Please design the mount for the swivel caster at the back of a three-wheeled rover, 60 a year.

Take the swivel's axis as datum, y toward the rear. The caster is bought: its top is 42 × 42 mm with four 4.5 mm holes on 32 × 32 mm, and it stands 59 mm above the floor. The frame's rails have their tops at that same height. Two run fore and aft at x = ±99, and one runs across at y = 50. All are 20 mm wide, with slots for M5 nuts on top.

The wheel pushes up with as much as 440 N, at 15 mm from the swivel's axis in any direction.

The battery's holder ends at y = −49.5. Side panels stand at x = ±109. Frame brackets on the cross rail reach inward to x = ±59. The caster must come off from below without loosening anything else.

Caster top and rail tops are level, so a flat plate laid on the rails does the job without spacers. It must reach the side rails in front and the cross rail behind, yet pass between the brackets. That gives a T: wings 214 × 24 mm at the front and a stem 100 mm wide to the rear.

The wheel pushes the plate off the rails, so four M5 screws carry the load, two in the wings at y = −36 and two in the stem at y = 50. With the wheel turned forward, the wings take 440 × 65 / 86 = 333 N. Each bends over 49 mm from stem to screw: 166 × 49 / (24 × 5² / 6) = 81 N/mm². That suits 5 mm 6061-T6; in 3 mm it would be 226 N/mm², too near yield.

The outline is laser-cut. The caster's four holes are tapped M4 in the plate, so its screws go in from below and no nuts are needed.

The model, in FreeCAD:

```python
"""Caster plate."""

import FreeCAD as App
import Part
from FreeCAD import Vector

WHEELBASE = 277
RAIL = 20
THICK = 5
CORNER_R = 5
M5_CLEAR = 5.5
BEAM_W = 90
LONG_L, LONG_X = 382, 99
TAIL_END = LONG_L - BEAM_W / 2
TAIL_Y = TAIL_END - RAIL / 2
CASTER_HOLES = 32
CASTER_PLATE_W, WING_SPAN, WING_W, WING_Y, CASTER_TAIL_X = 100, 214, 24, 241, 35


def caster_plate_blank():
    # The origin is on the swivel's axis
    front, back = WING_Y - WING_W / 2 - WHEELBASE, TAIL_END - WHEELBASE
    wing = Part.makeBox(WING_SPAN, WING_W, THICK, Vector(-WING_SPAN / 2, front, 0))
    plate = Part.makeBox(CASTER_PLATE_W, back - front, THICK, Vector(-CASTER_PLATE_W / 2, front, 0))
    blank = wing.fuse(plate).removeSplitter().Solids[0]
    corners = [e for e in blank.Edges if e.BoundBox.ZLength > THICK / 2]
    blank = blank.makeFillet(CORNER_R, corners)
    holes = []
    for side in (-1, 1):
        for x, y in ((side * LONG_X, WING_Y - WHEELBASE), (side * CASTER_TAIL_X, TAIL_Y - WHEELBASE)):
            holes.append(Part.makeCylinder(M5_CLEAR / 2, THICK + 2, Vector(x, y, -1)))
    return blank.cut(holes)


part = caster_plate_blank()
holes = [
    Part.makeCylinder(4 / 2, THICK + 2, Vector(x, y, -1))
    for x in (-CASTER_HOLES / 2, CASTER_HOLES / 2)
    for y in (-CASTER_HOLES / 2, CASTER_HOLES / 2)
]

result = part.cut(holes)
Part.show(result)
```
